A 54 kg battery stands in the nose of a small electric aircraft, between two upright aluminium bulkheads whose flat faces are 347.8 mm apart. Design the shelf that carries it from one bulkhead to the other. Taking the middle of the battery's base as datum, the base is 320 x 320 mm and has six M6 threads, at 0 and 110 mm to each side and 140 mm ahead and behind. The battery is lowered in from above and its screws are reached from below. Frame tubes leave 345 mm of width, and there is 65 mm clear under the battery's base, down to bolt heads on the rear bulkhead. The worst load is a 9 g forward crash: 4.8 kN acting 160 mm above the base. The bay is dry, and ten shelves are needed a year.

The crash load tips the battery about its front edge with 4.77 kN x 0.16 m = 763 N m. The rear row of screws, 300 mm behind that edge, pulls up with 2.5 kN. Those screws stand 34 mm from the bulkhead, so the sheet bends there with 86 N m.

A flat 3.04 mm sheet, 320 mm wide, would see 175 MPa. That is too much beside a weld, where 5052 softens and yields at about 65 MPa, so the crash leaves the sheet bent there. It still holds. Fully yielded, the sheet carries 65 MPa x 320 mm x (3.04 mm)² / 4 = 48 N m at the weld. The other 38 N m falls on the sheet at the screws, which is still hard: with 300 mm of width left by the holes it sees 82 MPa, and it yields at 160 MPa. I bend a flange down along each side, 29 mm deep overall. The flanges stiffen the shelf over its length, but they are too far from the screws to relieve those 34 mm. The flanges point down so that the battery has a flat seat.

The shelf is laser-cut and bent twice, and 5052 takes both the bend and the weld to the bulkheads. Its length is the full 347.8 mm, so both ends can be welded. The six holes are 6.6 mm, and a 160 mm hole opens the middle.

The model, in FreeCAD:

```python
"""Battery shelf, drawn upside down: the battery's base lies on z = 0 with its middle at the origin, and the flanges point up."""

import math

import FreeCAD as App
import Part
from FreeCAD import Vector

SIDES = (1, -1)  # port, starboard
CLEAR = {3: 3.4, 4: 4.5, 5: 5.5, 6: 6.6, 8: 8.4}
SPARS = {"front": (310, 50.8, 76.2)}  # from the leading edge, width, height
SHIM_T = 0.76
WINGS = {"Canard": (1160, 540, 0, 3530)}  # leading edge, underside at the centreline, droop, half span
FRAME_T = 3.04
FRAME_FLANGE = 22
FRAMES = {  # front face, the way its flanges point, heights of the side panel's screws, windows (half width, bottom, top)
    "Nose gear": (1090, -1, (765, 845), [(130, 740, 920)]),
    "Canard front": (WINGS["Canard"][0] + SPARS["front"][0] - SPARS["front"][1] / 2 - SHIM_T - FRAME_T, -1, (770, 900), [(110, 475, 515), (165, 690, 980)]),
}
SHELF_HALF = 160
UNITS = {  # bought cases: size, thread and pattern of the holes in the base
    "Centre battery": ((320, 320, 320), 6, [(i * 110, j * 140) for i in (-1, 0, 1) for j in SIDES]),  # sized for the cruise, it fills the bay ahead of the canard's spar
}


def bend_radius(thickness):
    """Outside radius of a bend on the brake."""
    return round(1.3 * thickness, 1) + thickness


def frame_face(name, way):
    """y of a bulkhead's front (-1) or rear face."""
    return FRAMES[name][0] + FRAME_T * (way > 0)


SHELF_Y = (frame_face("Nose gear", 1), frame_face("Canard front", -1))

length = SHELF_Y[1] - SHELF_Y[0]
radius = bend_radius(FRAME_T)
flat = SHELF_HALF - radius  # half width between the bends
top = radius + FRAME_FLANGE
inside = SHELF_HALF - FRAME_T


def point(x, z):
    """A point of the section, at the shelf's front end."""
    return Vector(x, -length / 2, z)


def line(a, b):
    return Part.LineSegment(point(*a), point(*b)).toShape()


def bend(side, r, a, b):
    """Arc of radius r from a to b about the centre of the bend on that side."""
    middle = point(side * (flat + r * math.sqrt(0.5)), radius - r * math.sqrt(0.5))
    return Part.Arc(point(*a), middle, point(*b)).toShape()


section = Part.Wire([
    # outside
    line((-SHELF_HALF, top), (-SHELF_HALF, radius)),
    bend(-1, radius, (-SHELF_HALF, radius), (-flat, 0)),
    line((-flat, 0), (flat, 0)),
    bend(1, radius, (flat, 0), (SHELF_HALF, radius)),
    line((SHELF_HALF, radius), (SHELF_HALF, top)),
    line((SHELF_HALF, top), (inside, top)),
    # inside
    line((inside, top), (inside, radius)),
    bend(1, radius - FRAME_T, (inside, radius), (flat, FRAME_T)),
    line((flat, FRAME_T), (-flat, FRAME_T)),
    bend(-1, radius - FRAME_T, (-flat, FRAME_T), (-inside, radius)),
    line((-inside, radius), (-inside, top)),
    line((-inside, top), (-SHELF_HALF, top)),
])
shelf = Part.Face(section).extrude(Vector(0, length, 0))

holes = [(0, 0, 160), *((u, v, CLEAR[6]) for u, v in UNITS["Centre battery"][2])]
for u, v, diameter in holes:
    shelf = shelf.cut(Part.makeCylinder(diameter / 2, FRAME_T + 2, Vector(u, v, -1)))

result = shelf
Part.show(result)
```
